A washable air filter slides down in front of a freezer's condenser. It needs a guide at each edge; one design should serve both, which makes 3,000 a year.

Take the filter's centre plane as x 0, the steel panel behind it as y 0 (forward positive), and the floor it stands on as z 0. The filter is 320 wide and 320 high. Its back runs at y 0.5 and its front at y 11.5, and its air windows reach x ±140. Its lower corners are bevelled by 8 mm. The panel has an opening of the same width, from z 30 to 300, and is plain sheet beside it and above it, up to z 341.5. The guide is spot welded there, and both are then painted together.

Staff pull the filter up by hand with about 4 N, and push it back without looking. Dusty room air passes.

What holds a sliding filter is a channel, and the panel already forms its back. The guide therefore only adds a side and a front lip: a Z of 1 mm DC01, laser-cut and folded. It is powder coated after welding.

- The foot spreads 17 mm outward on the panel, with 15 mm of it flat for the spot welds.
- The web stands at x 160.5, 0.5 mm from the filter's edge.
- The lip lies 12 mm from the panel, so the 11 mm filter has 0.5 mm before and behind. It overlaps the filter by 10.5 mm and stops 9.5 mm short of the air windows.

The guide is 300 mm long and starts 10 mm above the floor, on which the filter itself stands. Both ends are alike and open. Turned end for end, the same piece fits the other edge. The filter's bevels lead it in between the webs. The lips have no flare, so staff must slide the filter down along the panel, where it passes behind them with 1 mm to spare.

CAD program (build123d, mm):

```python
"""Filter guide, drawn for the edge at +x. Forward is -y here, and z 0 is the guide's middle, 160 above the floor."""

from build123d import *

UP = (0, 0, 1)
SKIN = 1
FILTER_W = 320
FILTER_H = 320
FILTER_T = 10


def about(middle, size):
    return middle - size / 2, middle + size / 2


def folded(plane, corners, t, span, radius=None):
    """Sheet that lies left of a line of corners, bent at a radius of one thickness."""
    r, points, sign = radius or t, [Vector(p) for p in corners], sum(plane.z_dir)
    left = [Vector(UP).cross(b - a).normalized() for a, b in zip(points, points[1:])]
    with BuildSketch(plane.offset(sign * span[0])) as section:
        with BuildLine():
            for depth in (0, t):
                arc = [points[0] + left[0] * depth]
                for p, a, b in zip(points[1:], left, left[1:]):
                    start, bend = arc[-1], r + t if a.cross(b).Z > 0 else -r
                    centre = p + (a + b) * (bend / (1 + a.dot(b)))
                    arc = [centre - n * (bend - depth) for n in (a, (a + b).normalized(), b)]
                    Line(start, arc[0])
                    ThreePointArc(*arc)
                Line(arc[-1], points[-1] + left[-1] * depth)
            for k in (0, -1):
                Line(points[k], points[k] + left[k] * t)
        make_face()
    extrude(section.sketch, span[1] - span[0], dir=plane.z_dir * sign)


with BuildPart() as guide:
    x, y = FILTER_W / 2 + 0.5 + SKIN, -FILTER_T - SKIN - 1
    folded(Plane.XY, [(x + 16, 0), (x - SKIN, 0), (x - SKIN, y), (x - 12, y)], SKIN, about(0, FILTER_H - 20))

result = guide.part
```
